A massage robot's soft silicone thumb tip, 38 mm long, is carried by this piece, which must spin freely on a crank pin so that the tip rolls over oily skin. Measured from the face at the pin's root, the pin is 8 mm thick and 13.7 mm long with an M4 thread in its end, the tip must end at 78.5 mm, and between 13 and 17 mm the piece passes a 40 mm hole in a plastic floor while it circles the hole's centre at 5 mm radius, 140 times a minute. A silicone skirt, 27.4 mm in the bore and 6.7 mm high, is pressed on the piece and wipes the floor's outside; it needs a shoulder behind it at 22.5 mm. The skin pushes back with 80 N along the axis and 40 N sideways; 200 are needed a year.

Everything is round and on one axis, so it is turned from 6061, which keeps the circling mass low.

Two 608 bearings sit side by side in a 22 mm bore, 14 mm deep. Their balls are 7 mm apart, so 40 N at the tip loads the nearer row to the crank with 40 × 68 / 7 = 390 N and the other with about 430 N, well within their static rating. The 80 N goes through a shoulder in the bore and not through the adhesive.

In the floor's hole the stem is 28 mm thick: 14 + 5 = 19 mm from the centre, 1 mm clear. Outside the floor, at 22.5 mm, it widens to 36 mm, which backs the skirt and is a broad seat for the tip.

The tip grips a 22 mm peg, 16 mm long, whose barb is 0.8 mm proud all round and holds it when oily. A 14 mm bore runs through the peg, so the M4 screw and a 12 mm washer that hold the bearings go in from the tip's end.

CAD program (FreeCAD, mm):

```python
"""Thumb stem. The face at the pin's root lies at z = 175.5, and the tip points to +z."""

import FreeCAD as App
import Part
from FreeCAD import Vector

LEAD_IN = 0.5
GAP = 1  # between a housing and what turns in front of it
WRIST_BRANCH = (70, 82, 8)  # diameter, length, blend
SLEEVE_L = 44
TOOL_FLANGE = (63, 11, 50, 31.5, 6)  # ISO 9409-1-50-4-M6: outside, thickness, circle, bore, its depth
NECK_D = 36
NECK_END = 216
STEM_D = 28
NECK_TOP = 198
SENSOR = (64, 20)
ANCHOR_T = 3
PLATE_T = 6
THUMB_BEARING = (608, 8, 22, 7, 12.5, 17.5)
CRANK_WEB = (24, 6.5)
CRANK_BOSS = (12, 1)
STEM_PEG, STEM_BARB, STEM_BORE = (22, 16), (0.8, 8), 14  # the barb: how high, how long


def rod(d, z0, z1):
    return Part.makeCylinder(d / 2, abs(z1 - z0), Vector(0, 0, min(z0, z1)))


def lead_in(part, *rims, size=LEAD_IN):
    """Chamfers the round edges of these (diameter, z)."""
    edges = [e for e in part.Edges if isinstance(e.Curve, Part.Circle)]
    return part.makeChamfer(size, [e for e in edges if any(abs(2 * e.Curve.Radius - d) < 0.01 and (e.Curve.Center - Vector(0, 0, z)).Length < 0.01 for d, z in rims)])


SLEEVE_END = WRIST_BRANCH[1] + SLEEVE_L  # the face of the last gear
FLANGE_FACE = SLEEVE_END + GAP + TOOL_FLANGE[1]
SENSOR_TOP = FLANGE_FACE + ANCHOR_T
PLATE_TOP = SENSOR_TOP + SENSOR[1]
PLATE_UNDER = PLATE_TOP + PLATE_T
WEB_TOP = PLATE_UNDER + 1
WEB_END = WEB_TOP + CRANK_WEB[1]
STEM_TOP = WEB_END + CRANK_BOSS[1]
STEM_SEAT = STEM_TOP + 2 * THUMB_BEARING[3]
BARB_AT = NECK_END + STEM_PEG[1] - STEM_BARB[1]


def make_thumb_stem():
    """It turns freely on the crank's pin, so that the thumb rolls the skin and doesn't rub it."""
    part = rod(STEM_D, STEM_TOP, NECK_TOP).multiFuse([
        rod(NECK_D, NECK_TOP, NECK_END),
        rod(STEM_PEG[0], NECK_END, BARB_AT),
        Part.makeCone(STEM_PEG[0] / 2 + STEM_BARB[0], STEM_PEG[0] / 2 - LEAD_IN, STEM_BARB[1], Vector(0, 0, BARB_AT)),  # holds the tip when it is oily
    ])
    part = part.cut(rod(THUMB_BEARING[2], STEM_TOP, STEM_SEAT))
    part = part.cut(rod(round(THUMB_BEARING[5]), STEM_SEAT, STEM_SEAT + 1))
    part = part.cut(rod(STEM_BORE, STEM_SEAT, NECK_END + STEM_PEG[1]))
    part = part.removeSplitter()
    return lead_in(part, (NECK_D, NECK_END), (STEM_D, STEM_TOP), (THUMB_BEARING[2], STEM_TOP))


result = make_thumb_stem()
Part.show(result)
```
